We need a stiffener for the joint between a robot track's columns and their end plates. The column is a 350 mm square steel tube with an 8 mm wall. The plate, 20 mm thick, stands out 90 mm beyond each face. Two stiffeners go on every side, 75 mm either side of the middle, at the top and bottom of both columns.

M20 bolts sit 55 mm out from the column face, at the middle of each side and near the corners. In the hardest stop, a column foot takes 7.4 kN m. The bolt rows are 460 mm apart, so one side's row pulls with 16 kN. Up the column there is 300 mm free. The column's own weld to the plate runs through the corner. The track stands indoors. We need 3,840 a year.

Each stiffener takes half of one side's pull: 8 kN at 55 mm, or 440 N m. A triangle standing on edge does this with little steel. I make it 230 mm tall and 82 mm wide, laser cut from 12 mm S235, which welds readily to the tube and plate.

At the column face, 218 mm of height is left after the corner cut. The stress there is 440,000 / (12 × 218² / 6) = 4.6 MPa, so the part serves stiffness and spreads the load into the thin tube wall.

The inner corner is cut off by 12 × 12 mm to pass over the column's weld. The outer toe is 15 mm high and the top 12 mm wide, so neither end runs out to a sharp point that would burn away in welding. The width stops 8 mm short of the plate's edge, which leaves room to carry the weld round the toe.

The model, in build123d:

```python
"""Gusset."""

from build123d import *

def outline(shape, inset=0):
    """A sketch from a diameter, or from corners (x, y, radius)."""
    with BuildSketch() as sketch:
        if isinstance(shape, (int, float)):
            Circle(shape / 2 - inset)
        else:
            points = [corner[:2] for corner in shape]
            area = sum(a[0] * b[1] - b[0] * a[1] for a, b in zip(points, points[1:] + points[:1]))
            Polygon(*points[::1 if area > 0 else -1], align=None)
            for x, y, radius in (corner for corner in shape if any(corner[2:])):
                fillet(sketch.vertices().sort_by_distance((x, y, 0))[0], radius)
            if inset:
                offset(amount=-inset, kind=Kind.INTERSECTION)
    return sketch.sketch


GUSSET = [(12, 0), (82, 0), (82, 15), (12, 230), (0, 230), (0, 12)]
GUSSET_THICK = 12

with BuildPart() as gusset:
    extrude(outline(GUSSET), GUSSET_THICK)

result = gusset.part
```
